- End rib of an aircraft's centre wing. The removable outer panel butts against its outer face.
- Datum: inside of the lower skin, below the main spar. Forward and up are positive, in mm.
- Skins: inside chord 312, from +76 to −236; 42 high at most, flat below.
- Main spar: tube of 35, axis 20.8 up, flush with the outer face. It takes all the bending: the panel's joiner, a tube of 30, slides into its bore of 30.2.
- The panel brings two steel pins of 6, at (42, 19) and (−150, 11), which stand out 12.
- A latch lies in a trough 32 wide, centred at −38, floor 29 up, open above; it pulls the panel on with 300 N.
- Electrical socket 26 × 12, centred at (−104, 17).
- Twist from the panel: 5 N m.
- 160 a year, for left and right.

The spar takes the bending, so this rib has to locate the panel, take its twist and be a flat face to pull against. The pins have play, so the rear one takes the twist against the spar: over the 150 mm between them, 5 N m makes 33 N. In 6 mm plywood that is 33 / (6 × 6) = 0.9 MPa under the pin, so birch plywood is ample, and it glues well to skins and spar.

All openings go straight through, so the laser cuts everything in one setting. The same rib, turned over, serves the other wing.

The pin holes are 6.3 mm: the spar already fixes the panel's height, and tight pins would fight it. The spar's hole has 0.1 mm all round for glue. It leaves only about 3 mm of wood above and below, which is acceptable because tube and skins are bonded there. The notch for the latch is open at the top. The rib stops 18 mm short of the trailing edge, where the section gets too thin to be worth filling.

CAD program (FreeCAD, mm):

```python
"""Joint rib."""

import math

import FreeCAD as App
import Part
from FreeCAD import Vector

UP, DOWN = 1, -1
GLUE = 0.1  # bond line
WING_TOP = ((0, 4), (1.25, 6.3), (2.5, 7.5), (5, 9.1), (10, 11.1), (15, 12.3), (20, 13.1), (30, 13.5), (40, 13.2), (50, 12.1), (58, 10.8), (66, 9))
WING_BOTTOM = ((0, 4), (1.25, 2.2), (2.5, 1.7), (5, 1.1), (10, 0.5), (15, 0.2), (20, 0.05), (28, 0))
JOINT_LE = 76
ROOT_TE = -236
SPAR_D = 35
SPAR_Z = 20.8
JOINT_RIB = 6
PIN_D = 6
PIN_AT = ((42, 19), (-150, 11))
AILERON_LEAD_Y = -104
AILERON_LEAD_Z = 17
POCKET_Y = -38
POCKET_W = 32
POCKET_FLOOR = 29
WING_FOIL = {UP: WING_TOP, DOWN: WING_BOTTOM}


def flat_slope(foil, way):
    u, v = foil[way][-1]
    return v / (100 - u)


def flat_point(foil, way, ahead, wall):
    """A point of the straight rear flank, so far ahead of the trailing edge and wall outside the mould line."""
    slope = flat_slope(foil, way)
    return Vector(ahead, slope * ahead + way * wall * math.hypot(1, slope), 0)


def spline_rates(points, ends, run):
    """Derivatives at the points of the smooth cubic spline with the given end derivatives."""
    rates, factors = [ends[0]], [0.0]
    for i in range(1, len(points) - 1):
        h0, h1 = run[i] - run[i - 1], run[i + 1] - run[i]
        pull = (points[i] - points[i - 1]) * (3 * h1 / h0) + (points[i + 1] - points[i]) * (3 * h0 / h1)
        pivot = 2 * (h0 + h1) - h1 * factors[-1]
        rates.append((pull - rates[-1] * h1) * (1 / pivot))
        factors.append(h0 / pivot)
    rates.append(ends[1])
    for i in range(len(points) - 2, 0, -1):
        rates[i] = rates[i] - rates[i + 1] * factors[i]
    return rates


def spline_edge(points, rates, run):
    """A cubic spline through points, with the derivative at each."""
    poles = [points[0]]
    for i in range(len(points) - 1):
        third = (run[i + 1] - run[i]) / 3
        poles += [points[i] + rates[i] * third, points[i + 1] - rates[i + 1] * third]
    poles.append(points[-1])
    curve = Part.BSplineCurve()
    curve.buildFromPolesMultsKnots(poles, [4] + [2] * (len(run) - 2) + [4], run, False, 3)
    return curve.toShape()


def flank(foil, way, chord, wall):
    """The curved part of one side of a section, from the nose: points, derivatives and parameters."""
    points = [Vector(chord * (1 - u / 100), chord * v / 100, 0) for u, v in foil[way]]
    run = [0.0]
    for a, b in zip(points, points[1:]):
        run.append(run[-1] + (b - a).Length / chord)
    ends = [Vector(0, way * chord, 0), Vector(-1, -flat_slope(foil, way), 0).normalize() * chord]
    rates = spline_rates(points, ends, run)
    if wall:
        line = spline_edge(points, rates, run)
        ways = [line.tangentAt(line.getParameterByLength(p * line.Length)) for p in run]
        points = [p + Vector(t.y, -t.x, 0) * (way * wall) for p, t in zip(points, ways)]
        points[0] = points[0] + Vector(0, wall * foil[way][0][1] / 100, 0)
        rates = spline_rates(points, ends, run)
    return points, rates, run


def foil_outline(foil, chord, wall, ahead):
    top, top_rates, top_run = flank(foil, UP, chord, wall)
    bottom, bottom_rates, bottom_run = flank(foil, DOWN, chord, wall)
    # one curve around the nose, from the bottom to the top
    nose = spline_edge(
        bottom[::-1] + top[1:],
        [r * -1 for r in bottom_rates[::-1]] + top_rates[1:],
        [-p for p in bottom_run[::-1]] + top_run[1:],
    )
    top_end = flat_point(foil, UP, ahead, wall)
    bottom_end = flat_point(foil, DOWN, ahead, wall)
    return Part.Wire([
        Part.makeLine(bottom_end, bottom[-1]),
        nose,
        Part.makeLine(top[-1], top_end),
        Part.makeLine(top_end, bottom_end),
    ])


def rib_face(wall=-GLUE, ahead=18):
    """The room inside the skins at the joint, with X forward and Y up."""
    face = Part.Face(foil_outline(WING_FOIL, JOINT_LE - ROOT_TE, wall, ahead))
    return face.translated(Vector(ROOT_TE, 0, 0))


def block(x, y, width, height):
    """A cutter through the rib, centred on x and y."""
    return Part.makeBox(width, height, JOINT_RIB + 2, Vector(x - width / 2, y - height / 2, -1))


bore = SPAR_D
pin_hole = PIN_D + 0.3

rib = rib_face().extrude(Vector(0, 0, JOINT_RIB))
cutters = [Part.makeCylinder(bore / 2 + GLUE, JOINT_RIB + 2, Vector(0, SPAR_Z, -1))]
cutters += [Part.makeCylinder(pin_hole / 2, JOINT_RIB + 2, Vector(x, y, -1)) for x, y in PIN_AT]
cutters.append(block(POCKET_Y, POCKET_FLOOR + 15, POCKET_W, 30))
cutters.append(block(AILERON_LEAD_Y, AILERON_LEAD_Z, 26 + 2 * GLUE, 12 + 2 * GLUE))

result = rib.cut(cutters)
Part.show(result)
```
